The knuckle holds a driven, steered wheel of a field robot and turns about a vertical kingpin axis. The datum is where that axis meets the wheel's axis; x points out to the wheel. Above and below, 6 mm shoulder screws with M5 ends form the kingpins, in bushes whose flanges face the knuckle at z = ±27.1. A drive joint 22 mm in diameter turns inside it, up to x = 23. Two bearings 12 x 28 x 8 sit from x = 23 to 39, held by a plate with M3 screws. A tie rod's ball is screwed on with M5 at x = 22, 33 mm from the wheel's axis, on a face at z = 4. The wheel brings shocks of 400 N, the tie rod 270 N. Soil and water reach it. Four are needed a year, two for each hand.

Left and right knuckles would differ only in which way up they stand. I therefore make the body alike above and below, with the 8 mm steering arm at mid-height, and one milling program serves all four.

The kingpins screw straight into the part, so I choose 7075-T6 for its strong threads. Each shoulder is sunk 6 mm in a reamed bore, so the side load goes into the bore and not into the M5 thread.

- Two arms, 16 mm wide and 14.5 thick, reach round the drive joint. The 25 mm gap leaves 1.5 mm on each side of it, but only 0.5 mm at the kingpins, whose 9.5 mm threads stand 1 mm into the gap.
- 400 N on one arm, 20 mm from its root, bends it to 8,000 / 561 = 14 MPa. Thread length sets the thickness, not stress.
- Both bearings share one seat, bored from outside to 27.994 mm against a shoulder with a 24 mm hole.
- Two M3 threads for the retainer lie at opposite corners, which match when the part is turned over.

It is milled from a block in four set-ups.

Wet soil pits bare 7075-T6, most of all beside the steel screws. I therefore have the part anodised, 15 µm thick, with the bearing seat, the reamed bores and all threads masked to keep their fits. The layer takes less than 0.01 mm of the 0.1 mm play at each bush. The masked places stay bare, so the screws go in with medium threadlocker, and a film of grease on the kingpins' shoulders and in the bearing seat keeps water out. No grease goes into the reamed bores beforehand, as the threadlocker needs clean threads behind them.

CAD program (FreeCAD, mm):

```python
"""Knuckle."""

import math
import FreeCAD as App
import Part
from FreeCAD import Vector

PITCH = {3: 0.5, 4: 0.7, 5: 0.8, 6: 1.0, 8: 1.25, 10: 1.0, 12: 1.0, 20: 1.0}
PRESS = 0.006  # K7 seats and k6 journals, for bearings with C3 clearance
X, Z = Vector(1, 0, 0), Vector(0, 0, 1)
SIDES = (-1, 1)
B6001 = (12, 17.1, 28, 8)
SHOULDER_BORE = 24
YOKE_L = 23
PIVOT_D = 6
PIVOT_SUNK = 6
KNUCKLE_HALF = 27
KNUCKLE_W = 19
KNUCKLE_GAP = 12.5
KNUCKLE_END = YOKE_L + 2 * B6001[3]
RETAINER_SCREWS = [(13, 16.5), (-13, -16.5)]
STEER_ARM, STEER_ARM_T = (22, -33), 8  # splayed as far as the rim allows: midway between the parallel wheels of crab travel and the angles of a four-wheel turn


def slab(xs, ys, zs):
    """A block between two x, two y and two z."""
    return Part.makeBox(xs[1] - xs[0], ys[1] - ys[0], zs[1] - zs[0], Vector(xs[0], ys[0], zs[0]))


def drilled(d, depth, points, way=Z):
    """A cylinder to cut from each point along way."""
    return [Part.makeCylinder(d / 2, depth, Vector(*p), way) for p in points]


def tapped(d, depth, points, way=Z):
    """Blind threads; the tap drill goes two and a half pitches deeper."""
    return drilled(d, depth, points, way) + drilled(d - PITCH[d], depth + 2.5 * PITCH[d], points, way)


def outline(points, z):
    """A face at height z through (x, y) or (x, y, corner radius)."""
    corners = [Vector(p[0], p[1], z) for p in points]
    ends, arcs = [], []
    for i, p in enumerate(points):
        corner = corners[i]
        if len(p) == 2:
            ends.append((corner, corner))
            arcs.append(None)
            continue
        radius = p[2]
        before = (corners[i - 1] - corner).normalize()
        after = (corners[(i + 1) % len(corners)] - corner).normalize()
        half_angle = before.getAngle(after) / 2
        reach = radius / math.tan(half_angle)
        middle = corner + (before + after).normalize() * (radius / math.sin(half_angle) - radius)
        start, end = corner + before * reach, corner + after * reach
        ends.append((start, end))
        arcs.append(Part.Arc(start, middle, end).toShape())
    edges = []
    for i, arc in enumerate(arcs):
        if arc:
            edges.append(arc)
        edges.append(Part.LineSegment(ends[i][1], ends[(i + 1) % len(ends)][0]).toShape())
    return Part.Face(Part.Wire(edges))


def prism(points, start, end):
    """An outline in (x, y), extruded along z."""
    return outline(points, start).extrude(Z * (end - start))


def pivot_seat(at, way, through):
    """A reamed bore for a pivot screw's shoulder, and its thread beyond."""
    return drilled(PIVOT_D, PIVOT_SUNK, [at], way) + drilled(5, through, [at], way)


def make_knuckle():
    """Alike above and below, so that it serves left and right."""
    # anodised 0.015 mm thick; bearing seat, reamed bores and threads are masked, and keep the sizes drawn
    half, (ax, ay) = KNUCKLE_HALF, STEER_ARM
    knuckle = prism([(-7, -8, 6), (YOKE_L - 3, -8, 4.5), (YOKE_L - 3, -KNUCKLE_W), (KNUCKLE_END, -KNUCKLE_W), (KNUCKLE_END, KNUCKLE_W), (YOKE_L - 3, KNUCKLE_W), (YOKE_L - 3, 8, 4.5), (-7, 8, 6)], -half, half)
    knuckle = knuckle.cut(slab((-8, YOKE_L - 3), (-KNUCKLE_W, KNUCKLE_W), (-KNUCKLE_GAP, KNUCKLE_GAP)))
    arm = prism([(YOKE_L - 3, 5 - KNUCKLE_W), (YOKE_L - 3, -KNUCKLE_W - 1, 5), (ax - 7, ay + 2, 5), (ax - 7, ay - 7, 5), (ax + 6, ay - 7, 5), (KNUCKLE_END, -KNUCKLE_W)], -STEER_ARM_T / 2, STEER_ARM_T / 2)
    knuckle = knuckle.fuse(arm).removeSplitter()
    holes = drilled(B6001[2] - PRESS, 2 * B6001[3], [(KNUCKLE_END, 0, 0)], -X)  # seat of two 6001 bearings
    holes += drilled(SHOULDER_BORE, 3, [(YOKE_L, 0, 0)], -X)
    holes += drilled(5, 2 * half, [(ax, ay, -half)])
    for s in SIDES:
        holes += pivot_seat((0, 0, s * half), Z * -s, half)
    holes += tapped(3, 7, [(KNUCKLE_END, y, z) for y, z in RETAINER_SCREWS], -X)
    for hole in holes:
        knuckle = knuckle.cut(hole)
    return knuckle.removeSplitter()


result = make_knuckle()
Part.show(result)
```
